We need the rim of a 600 x 400 mm bakery cooling rack, 50,000 a year. It also has to hold the rack up on a counter, with at least 10 mm of air beneath, without scratching.

Datum: centre of the rack, x along the length.
- Outside: 600 x 400 mm, +0/-2.
- Trolley runners carry the short sides from below and reach 30 mm in.
- Three 4 mm stainless rods meet the inner faces of the long sides at x = 0 and ±148.75, with their tops level with the rim's.
- Deck wires of 2 mm lie across the short sides, the outermost centred at y = ±182. They need a straight, level seat.

Worst load: on runners, a 4 kg cake in the middle plus 8 N of rack, at up to 250 °C, with no lasting bow. Daily machine washing, food contact, no coating that could flake. Height 23 mm at most, mass 0.40 kg at most.

The span between runners decides the wire. With the cake as a point load, two 5 mm long sides see (39 x 595/4 + 8 x 595/8) / (2 x 12.3) = about 260 MPa. Annealed 304 would yield, so I use bright drawn 304, 500 MPa or more. At 0.31 kg it is within the limit; 6 mm wire would weigh about 0.45 kg.

One wire makes both rim and feet, bent on a CNC wire bender. Each long side dips into two V-shaped feet at x = ±204, clear of runners and rods, giving 13 mm of air. All foot bends have a 7.5 mm centre-line radius, which leaves one wire diameter inside, about what drawn wire accepts.

The corners have a 14 mm radius. The short sides are therefore straight to y = ±183.5 and seat the outermost deck wires.

The loop is closed by a butt weld, ground flush. It softens the wire, so it belongs at x = 250 in the rear side, where the stress is about 45 MPa.

The model, in FreeCAD:

```python
"""Frame. The frame as butt welded: a closed loop."""

from math import cos, radians, sin, tan

import FreeCAD as App
import Part
from FreeCAD import Vector

LENGTH, WIDTH = 600, 400  # outside of the frame: fits 600 x 400 bakery trolleys and ovens
FRAME_D = 5
CORNER_R = 14
FOOT_SPACING = 408
FOOT_DROP = 13  # clear height under the frame
FOOT_ANGLE = 53  # slope of a foot's flanks
FOOT_R = 7.5
HALF_X, HALF_Y = (LENGTH - FRAME_D) / 2, (WIDTH - FRAME_D) / 2
V_DEPTH = FOOT_DROP + FOOT_R * (1 / cos(radians(FOOT_ANGLE)) - 1)  # to where the flanks would meet
V_HALF = V_DEPTH / tan(radians(FOOT_ANGLE))


def frame_bends():
    """The corner point and radius of each bend, clockwise from the seam."""
    rear = [(Vector(-HALF_X, HALF_Y, 0), CORNER_R)]
    for x in (-FOOT_SPACING / 2, FOOT_SPACING / 2):
        rear += [(Vector(x - V_HALF, HALF_Y, 0), FOOT_R),
                 (Vector(x, HALF_Y, -V_DEPTH), FOOT_R),
                 (Vector(x + V_HALF, HALF_Y, 0), FOOT_R)]
    rear += [(Vector(HALF_X, HALF_Y, 0), CORNER_R)]
    front = [(Vector(-point.x, -point.y, point.z), radius) for point, radius in rear]
    return rear[-1:] + front + rear[:-1]


def bend_arc(before, corner, after, radius):
    """Start, middle and end of the arc that rounds a corner."""
    u = (before - corner).normalize()
    v = (after - corner).normalize()
    half_angle = u.getAngle(v) / 2
    setback = radius / tan(half_angle)
    middle = corner + (u + v).normalize() * (radius / sin(half_angle) - radius)
    return corner + u * setback, middle, corner + v * setback


def bend_frame_wire(points, radii):
    """Sweep the round wire along the closed, rounded centre line."""
    count = len(points)
    arcs = [bend_arc(points[i - 1], points[i], points[(i + 1) % count], radii[i])
            for i in range(count)]
    edges = []
    for i, (start, middle, end) in enumerate(arcs):
        edges.append(Part.LineSegment(arcs[i - 1][2], start).toShape())
        edges.append(Part.Arc(start, middle, end).toShape())
    centre_line = Part.Wire(edges)
    origin = arcs[-1][2]
    section = Part.Wire([Part.makeCircle(FRAME_D / 2, origin, arcs[0][0] - origin)])
    return centre_line.makePipeShell([section], True, False, 1)


points, radii = zip(*frame_bends())

result = bend_frame_wire(points, radii)
Part.show(result)
```
